A waiter robot's head is an egg-shaped shell in two 2.5 mm plastic halves, face and back, and this rib joins them over the top, where nothing else holds them. The seam runs from side to side. In that plane the outside of the shell is about 122 mm from the middle at 1460 mm above the floor, 103 at 1496, 70 at 1527 and 36 at 1544, and closes at 1550; fore and aft it curves away, each half being round about an upright axis 7 mm beyond the seam. The back is fitted last and has to come off for repairs, with all its screws reached from outside. Only the head's own weight and a patting hand load the joint; 150 a year.

Both halves need something to lap on, so the rib is an arch that straddles the seam. It is routed from 25 mm ABS sheet, which reaches 12.5 mm past the seam each way and gives each half room for its own screws, 7.5 mm from the seam.

The arch starts at 1470 mm on one side, runs over the crown and comes down to 1470 on the other. It is about 10 mm deep, and its upper edge stays 0.2 mm inside the shell. That edge follows the shell at the rib's front and rear faces, where the egg has already curved down, so its corners don't push the halves apart. Between those faces the edge runs straight while the shell arches over it: at the seam the gap is 1.5 to 1.7 mm, and a hand can press the rims in that far before they lie on the rib. So a strip of 1 mm ABS, 8 mm wide, must still be bonded along the middle of the edge, between the front and rear screws. Its sides then lie 0.2 to 0.4 mm under the shell, 4 mm from the seam, and the rims have 0.5 to 0.7 mm left under them.

Four M3 inserts, two for each half at 1515 mm, take flush screws from outside. They are left standing about 0.9 mm out of the rib's edge, up to the shell's inner face, so that the screws don't pull the shell in. The rib is screwed to the face first and stays there; the back then slides up to it and needs only its own two screws at the crown.

The model, in CadQuery:

```python
"""Crown rib."""

import math
import cadquery as cq

THIN_WALL = 2.5
HEAD_PROFILE = [(22, 1258), (57, 1276), (93, 1309), (118, 1355), (128, 1415), (122, 1460), (103, 1496), (70, 1527), (36, 1544), (0, 1550)]  # radius, height
HEAD_DRAFT = 7  # each half's axis lies this far past the parting
RIB_T, RIB_DEEP, RIB_GAP, RIB_SCREW_Y, RIB_INSERT = 25, 10, 0.2, 7.5, (3, 6)
RIB_ZS = (1470, 1550)
CROWN_SCREW_Z = 1515


def smooth(profile):
    """The curve through a (radius, height) profile and its mirror image, level on the axis."""
    points = [*profile, *((-r, z) for r, z in profile[-2::-1])]
    return cq.Edge.makeSpline([cq.Vector(r, 0, z) for r, z in points])


def under(curve, t, depth):
    """The (x, z) that lies depth to the left of a curve."""
    p, way = curve.positionAt(t), curve.tangentAt(t)
    return p.x - way.z * depth, p.z + way.x * depth


def turned(profile, depth):
    """The solid that a profile sweeps about Z, depth under its skin."""
    curve, steps = smooth(profile), 24
    points = [under(curve, k / (2 * steps), depth) for k in range(steps + 1)]
    points[-1] = (0, points[-1][1])
    ends = [curve.tangentAt(t) for t in (0, 0.5)]
    return (
        cq.Workplane("XZ")
        .spline(points, tangents=[(way.x, way.z) for way in ends], parameters=[k / steps for k in range(steps + 1)])
        .lineTo(0, points[0][1])
        .close()
        .revolve(360, (0, 0, 0), (0, 1, 0))
    )


def seam_curve(inside, heights):
    """The line on a shell's inside that a rib's front edge follows, between two heights."""
    low, high = heights
    window = cq.Workplane("XZ", origin=(0, -RIB_T / 2, (low + high) / 2)).rect(600, high - low).val()
    cut = cq.Face.makeFromWires(window).intersect(inside.val())
    return [edge for edge in cut.Edges() if edge.geomType() == "BSPLINE"][0]


def band(curve, deep, count):
    """A rib's plan, from just inside a curve to deep under it, each edge in so many arcs."""
    inward = -math.copysign(1, curve.tangentAt(0.5).x)
    outer, inner = [[under(curve, k / (2 * count), inward * depth) for k in range(2 * count + 1)] for depth in (RIB_GAP, deep)]
    inner.reverse()
    plan = cq.Workplane("XZ").moveTo(*outer[0])
    for k in range(0, 2 * count, 2):
        plan = plan.threePointArc(outer[k + 1], outer[k + 2])
    plan = plan.lineTo(*inner[0])
    for k in range(0, 2 * count, 2):
        plan = plan.threePointArc(inner[k + 1], inner[k + 2])
    return plan.close()


inside = turned(HEAD_PROFILE, THIN_WALL).rotate((0, 0, 0), (0, 0, 1), 90).translate((0, HEAD_DRAFT, 0))
count = 12

piece = band(seam_curve(inside, RIB_ZS), RIB_DEEP, count).extrude(RIB_T / 2, both=True)

# each insert stands up to the shell's inner face
line = cq.Edge.makeLine(cq.Vector(0, -RIB_SCREW_Y, CROWN_SCREW_Z), cq.Vector(300, -RIB_SCREW_Y, CROWN_SCREW_Z))
seat = max(line.intersect(inside.val()).Vertices(), key=lambda v: v.X).Center()
outward = inside.faces("not %PLANE").val().normalAt(seat)
over = 1
bores = (
    cq.Workplane(cq.Plane(origin=seat, normal=outward))
    .workplane(offset=over)
    .circle((RIB_INSERT[0] + 1) / 2)
    .extrude(-(RIB_DEEP + 2 + 2 * over))
    .mirror("YZ", union=True)
    .mirror("XZ", union=True)
)

result = piece.cut(bores)
```
